This is the housing over a rotary mower's cutter. It carries the engine and contains thrown stones. Datum: crankshaft axis and upper face; x rearward, y sideways, in mm.

- Engine: 60 pilot, three M8 on a 203 circle at 60, 180 and 300 degrees.
- Alternator: x 226, two M8 at y ±72, 64 pulley below. Slides 12 forward, 21 back.
- Hangers: tabs 30 x 6, at x -178.5 and 111.5, y ±253.5, welded.
- Belt guard: M6 press-in studs at x -35, 75 and 180, y ±70.
- Cable clip: M6 at (195, 119).
- Front flaps: 8 rod at x -342, 17 down.
- Rear rubber skirt: M6 at y 0, ±120 and ±240, 22 down, against x 333.
- Blades sweep a 550 circle, down to 91.
- Chassis lugs at y ±293.
- Load: 45 kg in all, 14 N m from the engine. Separate ribs stiffen the top.
- Wet grass; 500 a year.

Width is the tight dimension: blades at 275 mm from the axis, chassis lugs at 293. Skirts with their outer faces at 287 mm, in 3 mm plate, leave 9 mm inside and 6 mm outside. They hang 108 mm deep, 17 mm below the blades.

The whole housing is one S235 blank, laser-cut and folded, since 500 a year don't pay for a pressing tool. Two long bends make the skirts. In front, a 20 mm lip slopes down at 45 degrees; behind, a 32 mm flange takes the rubber. As the ribs stiffen the top, 3 mm is enough, and each further millimetre would add about 4.3 kg to the lift.

The alternator's holes are stretched by 33 mm for belt tension. Its bolt slots are 8.6 mm wide and hold square-necked bolts, so the nuts are tightened from above. Slots for the hangers' tabs set their places for welding.

CAD program (CadQuery, mm):

```python
"""Deck. One blank: the top, two skirts, a sloping lip in front and a flange behind."""

from math import cos, radians, sin
import cadquery as cq

LEFT, RIGHT = -1, 1
SIDES = (LEFT, RIGHT)
CLEAR = {4: 4.5, 6: 6.6, 8: 9, 10: 11}  # clearance holes
pivot_x = -326
pivot_pitch = 290
arm_l = 152
arm_rise = 14
lever_y = 258
side_gap = 1.5
hanger_t = 6
hanger_tab = 30
hanger_y = lever_y - side_gap - hanger_t


def polar(r, angle, centre=(0, 0)):
    return centre[0] + r * cos(radians(angle)), centre[1] + r * sin(radians(angle))


arm_end = polar(arm_l, arm_rise)
pivot_xs = (pivot_x, pivot_x + pivot_pitch)
hanger_xs = [x + arm_end[0] for x in pivot_xs]
deck_t = 3
deck_half = 287
deck_h = 108
deck_front, deck_rear, deck_rake, lip_l, lip_slope = -352, 333, 17, 20, 45
rear_flange = 32
skirt_bolt_ys, skirt_bolt_z = (-240, -120, 0, 120, 240), -22
flap_x = -342
flap_z = -17
flap_rod_d = 8
flap_hole = flap_rod_d + 0.4
engine_pilot_d, engine_bolts = 60, [polar(101.5, a) for a in (60, 180, 300)]
alternator_x = 226
alternator_ear = 72
alternator_hole = 70
coach_slot_w = 8.6
alternator_slack, alternator_take_up = 12, 21  # DIN 7753: 1.5 and 3 % of the belt's length
deck_clip_at = (195, 119)  # keeps the engine's leads between the alternator and a drive motor
guard_studs = [(x, s * 70) for x in (-35, 75, 180) for s in SIDES]


def outline(corners):
    """A closed outline; a corner's third number rounds it."""
    s = cq.Sketch().polygon([c[:2] for c in corners + corners[:1]])
    for c in corners:
        if len(c) > 2:
            corner = cq.selectors.NearestToPointSelector((c[0], c[1], 0))
            s = s.reset().vertices(corner).fillet(c[2])
    return s.reset()


def folded(line, t, r=None):
    """The section of a bent sheet: line is one face, and the metal lies to its left."""
    r = r or t
    ways = [(cq.Vector(*b) - cq.Vector(*a)).normalized() for a, b in zip(line, line[1:])]
    near, far = [], []
    for p, a, b in zip(line, ways[:1] + ways, ways + ways[-1:]):
        q = cq.Vector(*p) + cq.Vector(-a.y - b.y, a.x + b.x) * (t / (1 + a.dot(b)))
        turn = a.cross(b).z
        radii = [(), ()] if abs(turn) < 1e-9 else [(r + t,), (r,)] if turn > 0 else [(r,), (r + t,)]
        near.append((*p, *radii[0]))
        far.append((q.x, q.y, *radii[1]))
    return outline(near + far[::-1])


alternator_bolts = [(alternator_x, s * alternator_ear) for s in SIDES]
deck_inner = deck_half - deck_t

lip = polar(lip_l, 180 + lip_slope, (deck_front - deck_t, 0))
rear_end, slide = deck_rear - 2 * deck_t - 1, alternator_slack + alternator_take_up
slide_x = (alternator_take_up - alternator_slack) / 2

skirts = (
    cq.Workplane("YZ")
    .placeSketch(folded([(deck_half, -deck_h), (deck_half, 0), (-deck_half, 0), (-deck_half, -deck_h)], deck_t))
    .extrude(-deck_front, both=True)
)
side_view = (
    cq.Workplane("XZ")
    .placeSketch(outline([(deck_front, 0), (deck_front, 2 * flap_z), (deck_front + deck_rake, -deck_h, 10),
                          (rear_end, -deck_h, 10), (rear_end, 0)]))
    .extrude(deck_half, both=True)
)
top = (
    cq.Workplane("XZ")
    .placeSketch(folded([(deck_rear, -rear_flange), (deck_rear, 0), (deck_front - deck_t, 0), lip], deck_t))
    .extrude(deck_inner - deck_t - 1, both=True)
)

top_holes = (
    cq.Workplane("XY")
    .circle(engine_pilot_d / 2 + 0.25)
    .pushPoints(engine_bolts)
    .circle(CLEAR[8] / 2)
    .pushPoints(guard_studs)
    .circle(3)
    .pushPoints([deck_clip_at])
    .circle(CLEAR[6] / 2)
    .pushPoints([(x, s * (hanger_y + hanger_t / 2)) for x in hanger_xs for s in SIDES])
    .rect(hanger_tab + 0.2, hanger_t + 0.2)
    .pushPoints([(alternator_x + slide_x, 0)])
    .slot2D(slide + alternator_hole, alternator_hole)
    .extrude(-deck_t)
)
coach_slots = (
    cq.Workplane("XY")
    .pushPoints([(x + slide_x, y) for x, y in alternator_bolts])
    .rect(slide + coach_slot_w, coach_slot_w)
    .extrude(-deck_t)
    .edges("|Z")
    .fillet(0.5)
)
flap_holes = (
    cq.Workplane("XZ")
    .center(flap_x, flap_z)
    .circle(flap_hole / 2)
    .extrude(deck_half, both=True)
)
skirt_bolts = (
    cq.Workplane("YZ")
    .workplane(offset=deck_rear - deck_t)
    .pushPoints([(y, skirt_bolt_z) for y in skirt_bolt_ys])
    .circle(CLEAR[6] / 2)
    .extrude(deck_t)
)

result = (
    skirts.intersect(side_view)
    .union(top)
    .cut(top_holes)
    .cut(coach_slots)
    .cut(flap_holes)
    .cut(skirt_bolts)
)
```
